Both flanks of a robot's body are closed by a flat, removable cover, 300 a year in all. It fills the space between front and rear shells whose edges stand 128 mm either side of the flank's centreline, from 214 to 990 mm above the floor. Slotted frame posts that take M4 screws run upright 121 mm from that line. On the centreline, the cover serves a presence sensor with a 15.8 mm lens, glued into a 16 mm hole at height 925, a speaker of 50 mm at 400, and an air filter at 735 with M4 screws on a 105 mm square. Behind the left flank's filter a blower with a 62 mm inlet draws up to 50 m³/h. Rooms range from 5 to 35 °C, and staff wipe the outside with disinfectant.

A flat cover needs no forming tool, so it is cut from 3 mm ASA sheet and painted to match the shells. It measures 255.2 × 776 mm, which leaves a 0.4 mm gap at each shell.

Six screws hold it, at heights 270, 600 and 930. Plastic grows far more than the aluminium frame: from the middle screws, 330 mm × 0.00009 × 15 K is about 0.45 mm. The screw holes are therefore 5 mm for M4, and the sheet can move without buckling.

Air enters by 18 slots of 44 × 4 mm. Together they open about 3,100 mm², as much as the blower's inlet, so the cover does not throttle it. They are narrow enough to keep fingers out.

The speaker sounds through 19 holes of 4 mm. One shape serves both flanks, since all its openings are symmetrical about the centreline.

CAD program (CadQuery, mm):

```python
"""Side panel. Screwed to a post along each edge."""

import math
import cadquery as cq

WALL = 3  # formed and flat covers, ABS and ASA
THICK_PLATE = 6.35
CLEAR = {3: 3.4, 4: 4.5, 5: 5.5, 6: 6.6, 8: 9}  # clearance holes
SEAM = 0.4
BODY_Z, BODY_TOP, SHELL_Y = 214, 990, 128
FILTER_HOLES = 105
PANEL_SCREW_Y = 121
PANEL_SCREW_Z = (270, 600, 930)
PANEL_SCREW_HOLE = 5
PRESENCE_Z, PRESENCE_D, SPEAKER_Z = 925, 16, 400
DECK_Z = 217
DECK_TOP = DECK_Z + THICK_PLATE
TANK = (260, 260, 372)
CRADLE_H = 38
TANK_Z = DECK_TOP + WALL + CRADLE_H
TANK_TOP = TANK_Z + TANK[2]
GASKET_SQUEEZED = 6.8
LID_T = 20
LID_Z = TANK_TOP + GASKET_SQUEEZED
LID_TOP = LID_Z + LID_T
BLOWER_UP = 72
INTAKE_Z = LID_TOP + BLOWER_UP
SIDES = (1, -1)


def grid(across, along, x=0, y=0):
    """The four corners of a hole pattern."""
    return [(x + i * across / 2, y + j * along / 2) for j in SIDES for i in SIDES]


def ring(radius, count, start=0, x=0, y=0):
    turns = [math.radians(start + 360 * k / count) for k in range(count)]
    return [(x + radius * math.cos(t), y + radius * math.sin(t)) for t in turns]


PANEL_SCREWS = [(i * PANEL_SCREW_Y, z) for z in PANEL_SCREW_Z for i in SIDES]
INTAKE_SCREWS = grid(FILTER_HOLES, FILTER_HOLES, 0, INTAKE_Z)


def vent(z):
    """Slots in front of a filter."""
    return cq.Workplane("XY", origin=(0, z, 0)).rarray(50, 8, 2, 9).slot2D(44, 4).extrude(WALL)


panel = (
    cq.Workplane("XY", origin=(0, (BODY_Z + BODY_TOP) / 2, 0))
    .rect(2 * (SHELL_Y - SEAM), BODY_TOP - BODY_Z)
    .extrude(WALL)
    .cut(vent(INTAKE_Z))
)
grille = [(0, SPEAKER_Z), *ring(9, 6, 0, 0, SPEAKER_Z), *ring(18, 12, 0, 0, SPEAKER_Z)]
for d, places in [
    (4, grille),
    (PRESENCE_D, [(0, PRESENCE_Z)]),
    (PANEL_SCREW_HOLE, PANEL_SCREWS),
    (CLEAR[4], INTAKE_SCREWS),
]:
    panel = panel.cut(cq.Workplane("XY").pushPoints(places).circle(d / 2).extrude(WALL))

result = panel
```
